Two pivots in a hand-operated test socket, one for the lid and one for its latch, should share one pin. Sizes in mm from the pin's middle.
- Fixed seats: 1.2 (+0.02/0) holes in moulded resin. Lid pivot: walls from 3.3 to 4.8 on each side. Latch pivot: from 2.7 to 4.8. As little as 0.7 of resin surrounds the hole, and it must not split.
- Moving parts turn on the pin in 1.3 bores.
- A coil spring round the middle closes to a 1.35 bore.
- Worst load: 19 N at 2.7 on each side, when the open lid is pushed back.
- The pin may not stand out of the walls, and must push out for service.
- Oven air at up to 150 °C, isopropanol. 10,000 pins a year.

One plain diameter of 1.2 suits the seats, the running bores and the spring. With 19 N at 1.35 from the middle of the wall, the bending stress is 19 × 1.35 / 0.17 = 151 MPa, which drawn 304 wire bears. Stainless also stands the oven and the wash without plating.

At 10,000 a year the pin is cut from wire on a header, which also forms the 0.25 chamfers that lead it in. It is 9.4 long, so both ends stay inside the walls.

Only one end grips. A straight knurl 1.0 long has crests at 1.26, and its flutes take up displaced resin, which spares the thin wall. The plain end slides through every bore first, so only the last millimetre is a press fit. Pushed back toward the knurled end, the pin comes out the same way.

The model, in CadQuery:

```python
"""Pin."""

import cadquery as cq

PIN_D = 1.2
PIN_L = 9.4
PIN_CHAMFER = 0.25
KNURL_RISE, KNURL_L = 0.03, 1.0


def pin_profile(knurled=True):
    r, end, c, rise = PIN_D / 2, PIN_L / 2, PIN_CHAMFER, KNURL_RISE
    start = end - c - KNURL_L
    band = [(r, start), (r + rise, start + rise), (r + rise, end - c - rise)] if knurled else [(r, end - c)]
    return [(0, -end), (r - c, -end), (r, c - end), *band, (r - c, end), (0, end)]


knurled = True

pin = (
    cq.Workplane("XZ")
    .polyline(pin_profile(knurled))
    .close()
    .revolve(360, (0, 0, 0), (0, 1, 0))
)

result = pin
```
